A child will hold the legs of this walking toy, and the gear train must then slip instead of breaking. Your wheel is the driving half of that slip clutch.

It runs free on a 2 mm steel axle. A nylon pinion drives it: 10 teeth, module 0.5, 20°, profile shift +0.3, on an axle 12.5 mm away, for a ratio of 4:1. Its front face drives an acetal disc 9 mm across on the same axle, which will be cut to match your face. A coil spring, 3.6 mm across, pushes on its back with 2.7 N and stiffens by 1.14 N/mm.

It must carry 11 N mm without slipping, in both directions, and let go before 30 N mm. The clutch is greased and will slip often. We make 100,000 a year.

The ratio and centres give 40 teeth of module 0.5, with a shift of -0.3 to answer the pinion's. I mould the wheel in acetal, which runs well against the nylon pinion. In the clutch it rubs on acetal, a pair that wears faster, so the grease matters and the slip test must include wear.

Six radial V teeth stand on the front, 0.7 mm high, from 2.6 to 4.5 mm radius. Both flanks slope at 45°, so the clutch acts the same either way. As they ride out, the spring gives 2.7 + 0.7 × 1.14 = 3.5 N. At a mean radius of 3.55 mm that holds 3.5 × 3.55 = 12 N mm without friction. Friction adds to it; I expect about 25 N mm, which a test must confirm.

The wheel is 2 mm thick, with a 2.15 mm bore that runs freely. Shallow recesses in both faces thin the web between hub and rim. All teeth lie in one mould half, so the ratchet and the gear stay true to each other.

CAD program (CadQuery, mm):

```python
"""Walk wheel."""

import math
import cadquery as cq

PIN_RUN = 2.15
MODULE = 0.5
SHIFT = 0.3
WHEEL_TEETH = 40
WHEEL_T = 2
CLUTCH_D = 9
RATCHET_TEETH = 6
RATCHET_H = 0.7
RATCHET_R = 2.6
WALK_FLANK = 45


def tan(degrees):
    return math.tan(math.radians(degrees))


def polar(r, degrees):
    return r * math.cos(math.radians(degrees)), r * math.sin(math.radians(degrees))


def spur(count, shift, w0, w1, module=MODULE, addendum=0.9):
    """A 20 degree involute gear with a tooth on +x, thinned for moulded backlash."""
    pitch, alpha = module * count / 2, math.radians(20)
    base, tip, root = pitch * math.cos(alpha), pitch + module * (addendum + shift), pitch - module * (1.25 - shift)
    low = max(base, root)

    def involute(a):
        return math.tan(a) - a

    def half(r):
        return math.degrees((math.pi / 2 + 2 * shift * math.tan(alpha) - 0.06) / count + involute(alpha) - involute(math.acos(base / max(r, base))))

    def at(r, hand, k):
        return polar(r, 360 * k / count + hand * half(r))

    gear = cq.Workplane("XY").workplane(offset=w0).moveTo(*at(root, -1, 0))
    for k in range(count):
        if k:
            gear = gear.lineTo(*at(root, -1, k))
        if root < low:
            gear = gear.lineTo(*at(low, -1, k))
        gear = gear.threePointArc(at((low + tip) / 2, -1, k), at(tip, -1, k))
        gear = gear.lineTo(*at(tip, 1, k))
        gear = gear.threePointArc(at((low + tip) / 2, 1, k), at(low, 1, k))
        if root < low:
            gear = gear.lineTo(*at(root, 1, k))
    return gear.close().extrude(w1 - w0)


def web_recess(face, way, hub):
    """The recess in one face of a wheel between its hub and its rim."""
    inner, outer = hub / 2, (MODULE * WHEEL_TEETH - 4.4) / 2
    depth = 0.35
    run = depth * tan(20)
    return (
        cq.Workplane("XZ")
        .polyline([(inner, face), (outer, face), (outer - run, face + way * depth), (inner + run, face + way * depth)])
        .close()
        .revolve(360, (0, 0), (0, 1))
    )


def ratchet_tooth(flank, inner):
    """A radial V tooth that stands on z = 0, from the radius inner outward."""
    tip = 0.1
    root = tip + (RATCHET_H + 0.1) / tan(flank)
    return (
        cq.Workplane("YZ", origin=(inner, 0, 0))
        .polyline([(-root, -0.1), (root, -0.1), (tip, RATCHET_H), (-tip, RATCHET_H)])
        .close()
        .extrude(CLUTCH_D / 2 - inner)
    )


def ratchet_wheel(flank):
    wheel = spur(WHEEL_TEETH, -SHIFT, -WHEEL_T, 0, addendum=1)
    for face, way in ((-WHEEL_T, 1), (0, -1)):
        wheel = wheel.cut(web_recess(face, way, CLUTCH_D + 1.4))
    tooth = ratchet_tooth(flank, RATCHET_R)
    for k in range(RATCHET_TEETH):
        wheel = wheel.union(tooth.rotate((0, 0, 0), (0, 0, 1), 360 * k / RATCHET_TEETH))
    return wheel.cut(cq.Workplane("XY").workplane(offset=-3).circle(PIN_RUN / 2).extrude(4))


result = ratchet_wheel(WALK_FLANK)
```
